Our robot's gripper has plain jaws of painted aluminium, and they slip. Give them a gripping surface.

Each jaw's face is flat and 39.6 mm wide. Measured from the jaw's front pivot, it is free from 20 mm out to the tip at 131 mm. When the gripper is shut, the two bare faces are 4 mm apart, and the tips lean in by 0.8 mm a jaw so that they meet first.

The jaws press with at least 140 N each, and the load is 3 kg, which may be a wet or muddy metal case. The surface should not scratch or jolt what it holds. It will be worn and cut, so our people must be able to replace it at the bench. There are two jaws a robot, which makes 60 a year.

A soft surface that grips wet metal and can be renewed: a rubber pad, glued on. I cut it by laser from 2 mm EPDM sheet, with crossed grooves in its gripping face. The jaw's paint comes off under it first, so that the glue holds on metal. Two pads make up the 4 mm between the shut jaws. The leaning tips meet first, and the rubber gives only a little there: to press the pads flat together, by 0.4 mm each on average, would take 0.4 mm × 3 MPa / (1 mm / 2848 mm² + 1 mm / 4142 mm²) = about 2000 N, as the grooves leave 2848 mm² of the pad's upper millimetre. So a wedge of up to 1.6 mm stays open behind the tips, less what the play of the jaws' pins takes up, and thin things must be held at the tips.

To hold 3 kg, two pads at 140 N need a friction of 29.4 / (2 × 140) = 0.11. Rubber on wet metal should stay well above that.

On a muddy case a smooth pad can slip. Soft mud shears at about 2 kPa, so a film of it under two smooth pads holds 2 × 4142 mm² × 0.002 MPa = 17 N of the 29.4 N. So the gripping face has crossed grooves, 2 mm wide, 1 mm deep and 10 mm apart, which the laser engraves: they take up the mud, lead it out at the pad's edges and let the rubber reach the metal. The grooved pads must still be tried on a muddy 3 kg case.

The pad is 109 × 38 mm. It covers the free length of the face with 1 mm to spare at each end, and stays 0.8 mm inside the jaw's sides, so its edges don't hang over and peel. The corners are rounded to 2 mm for the same reason.

CAD program (CadQuery, mm):

```python
"""Jaw pad. The origin is the middle of its glued face, 75.5 mm from the jaw's front pivot; X runs toward the tip, Z toward the other jaw."""

import cadquery as cq

jaw_half = 20
finger = 131
pad = (20, 2)

length = finger - pad[0] - 2
width = 2 * jaw_half - 2
thickness = pad[1]
groove, depth, pitch = 2, 1, 10  # crossed grooves in the gripping face, which take up mud

block = (
    cq.Workplane("XY")
    .box(length, width, thickness, centered=(True, True, False))
    .edges("|Z")
    .fillet(2)
)

# along the jaw
along = (
    cq.Workplane("XY")
    .workplane(offset=thickness - depth)
    .rarray(1, pitch, 1, 3)
    .rect(length + 2, groove)
    .extrude(depth)
)

# across it
across = (
    cq.Workplane("XY")
    .workplane(offset=thickness - depth)
    .rarray(pitch, 1, 10, 1)
    .rect(groove, width + 2)
    .extrude(depth)
)

result = block.cut(along).cut(across)
```
